A thin steel front panel needs its upper left corner held to the case, so that it can't gape. The latch load runs through the other side and doesn't reach this part.
- Datum (mm): x from the module's middle, y back from the panel's face, z up from the underside.
- Panel's back face: y=1.2.
- Case side: the cover's skirt has its inner face at x=-50.6, inside the case wall, whose outside is x=-52.5.
- One M3 x 5 countersunk screw enters from the left at y=10, z=36.4, flush with the wall's outside, and must find its thread here.
- Lamps below reach up to z=33.1. The cover's underside is at z=40.4, and its bend starts at z=39.6.
- A fan stands from x=-41.5 to the right.
- 20,000 a year, for dry indoor cabinets.

Only 6.5 mm of height is free between the lamps and the cover's bend, so this is a narrow L strip, 6.4 high, from z = 33.2 to 39.6. It is stamped from 1.2 mm DC01 with one bend, and its foot is laser-welded to the panel.

The leg's outer face stands at x = -50.5, 0.1 from the skirt, so the cover slides past it and the screw then draws the sheets together. An extruded collar 1 mm high brings the M3 thread to 2.2 mm, over four turns. That suits a screw that only holds a corner shut, and it saves a separate nut. The collar is 4.2 across, which leaves 1.1 of flat strip above and below it.

The screw's tip lies at x = -47.5, 0.8 past the collar, so the whole thread is used. The foot ends at x = -43.5, 2 clear of the fan.

CAD program (CadQuery, mm):

```python
"""Corner bracket."""

import cadquery as cq

CASE_W = 105
BASE_T, COVER_T = 1, 0.8  # each is bent over a radius of its own thickness
SKIRT_PLAY = 0.1
M3 = 3
COLLAR_H = 1
PANEL_T = 1.2
PANEL_BEND = 0.6
LED_X = -46.5
BRACKET_END = 15
CORNER_BRACKET_Z = (33.2, 39.6)
PIVOT_Y = 10
HALF = CASE_W / 2
SKIRT_X = HALF - BASE_T - SKIRT_PLAY - COVER_T / 2
FOOT_Y = 1.5 * PANEL_T
LEG_LEFT = -SKIRT_X + COVER_T / 2 + SKIRT_PLAY + PANEL_T / 2
CORNER_SCREW_Z = sum(CORNER_BRACKET_Z) / 2

# The faces of the sheet, half its thickness either side of the middle
OUTER_X, INNER_X = LEG_LEFT - PANEL_T / 2, LEG_LEFT + PANEL_T / 2
OUTER_Y, INNER_Y = FOOT_Y - PANEL_T / 2, FOOT_Y + PANEL_T / 2

bracket = (
    cq.Workplane("XY", origin=(0, 0, CORNER_BRACKET_Z[0]))
    .polyline(
        [
            (OUTER_X, BRACKET_END),
            (OUTER_X, OUTER_Y),
            (LED_X + 3, OUTER_Y),
            (LED_X + 3, INNER_Y),
            (INNER_X, INNER_Y),
            (INNER_X, BRACKET_END),
        ]
    )
    .close()
    .extrude(CORNER_BRACKET_Z[1] - CORNER_BRACKET_Z[0])
    .edges(cq.selectors.NearestToPointSelector((OUTER_X, OUTER_Y, CORNER_SCREW_Z)))
    .fillet(PANEL_BEND + PANEL_T)
    .edges(cq.selectors.NearestToPointSelector((INNER_X, INNER_Y, CORNER_SCREW_Z)))
    .fillet(PANEL_BEND)
)

# An extruded M3 collar that points out of the sheet's inner face
screw = cq.Workplane("YZ", origin=(INNER_X, PIVOT_Y, CORNER_SCREW_Z))
collar = screw.circle((M3 + PANEL_T) / 2).extrude(COLLAR_H)
bore = screw.circle(M3 / 2).extrude(max(PANEL_T, COLLAR_H), both=True)

result = bracket.union(collar).cut(bore)
```
